- Pivot pin of a small spring clip on an air chuck, fitted last and never removed.
- Across the pin, from the middle outward: two brass ears, 8.2 apart and 1.1 thick; then two steel cheeks of the clip lever, 1 thick, with outer faces 12.8 apart. All four holes are 2.7.
- A torsion spring, 3.6 inside, is coiled round the pin between the ears.
- The lever swings 9° at each use and must stay free, so the cheeks may not be clamped on the ears.
- Spring and finger together load the pin sideways with 50 N at most.
- Fitted from one side. Outdoors, wet.
- 200,000 a year.

A permanent pin that must not clamp suits a rivet with a hollow end: rolling over a thin rim takes less force than heading a solid end. It is cold headed in soft C10C steel and nickel plated. Even so, the rolling tool must run to a stop, at 14.2 mm over head and rolled end: pressed further, the rim would bend the thin cheeks across the 0.2 mm gap that each has to its ear.

The shank is 2.5 mm, with 0.1 mm of play all round in the 2.7 mm holes, and it measures 12.8 mm between head and rolled end. The formed head is 3.6 mm across and 0.9 high, with a rounded edge for the fingers. The other end rolls out to the same 3.6 mm, only 0.5 mm high.

The hollow is 1.8 mm and goes 1 mm below the cheek's outer face, so the smallest section lies in that cheek. Its area is 2.36 mm²; half the load shears it with 25 / 2.36 = 11 MPa. Bending loads the solid shank more: with all 50 N midway between the ears, whose middles are 9.3 mm apart, the moment is 50 × 9.3 / 4 = 116 N·mm and the stress 116 / 1.53 = 76 MPa. Soft C10C yields at about 200 MPa, so the pin holds.

The part in OpenSCAD (millimetres):

```openscad
// Clip rivet.

$fn = 96;

EAR_GAP = 8.2;  // the clip's spring lies between the ears
EAR_T = 1.1;
CLIP_T = 1;
CLIP_PLAY = 0.2;
CLIP_W = EAR_GAP + 2 * (EAR_T + CLIP_PLAY + CLIP_T);
CLIP_RIVET_D = 2.5;
CLIP_RIVET_HEAD_D = 3.6;
CLIP_RIVET_HEAD_H = 0.9;
CLIP_RIVET_R = 0.6;
CLIP_ROLL_H = 0.5;  // the hollow end is rolled over
CLIP_HOLLOW_D = 1.8;
CLIP_HOLLOW_L = 1;
d = CLIP_RIVET_D;
grip = CLIP_W;
head = [CLIP_RIVET_HEAD_D, CLIP_RIVET_HEAD_H, CLIP_RIVET_R];
roll = [CLIP_RIVET_HEAD_D, CLIP_ROLL_H];
hollow = [CLIP_HOLLOW_D, CLIP_HOLLOW_L];
roll_r = 0.6 * roll[1];

// quarter arc, counterclockwise from angle a
function arc(c, r, a) =
    let (n = $fn / 4)
    [for (i = [0:n]) c + r * [cos(a + 90 * i / n), sin(a + 90 * i / n)]];

module rivet() {
    top = grip + roll[1];
    rotate_extrude()
        polygon(concat(
            // head
            [[0, -head[1]]],
            arc([head[0] / 2 - head[2], head[2] - head[1]], head[2], -90),
            [[head[0] / 2, 0]],
            // shank
            [[d / 2, 0], [d / 2, grip]],
            // rolled end
            [[roll[0] / 2, grip]],
            arc([roll[0] / 2 - roll_r, top - roll_r], roll_r, 0),
            arc([hollow[0] / 2 + roll_r, top - roll_r], roll_r, 90),
            // hollow
            [[hollow[0] / 2, grip - hollow[1]], [0, grip - hollow[1]]]
        ));
}

rivet();
```
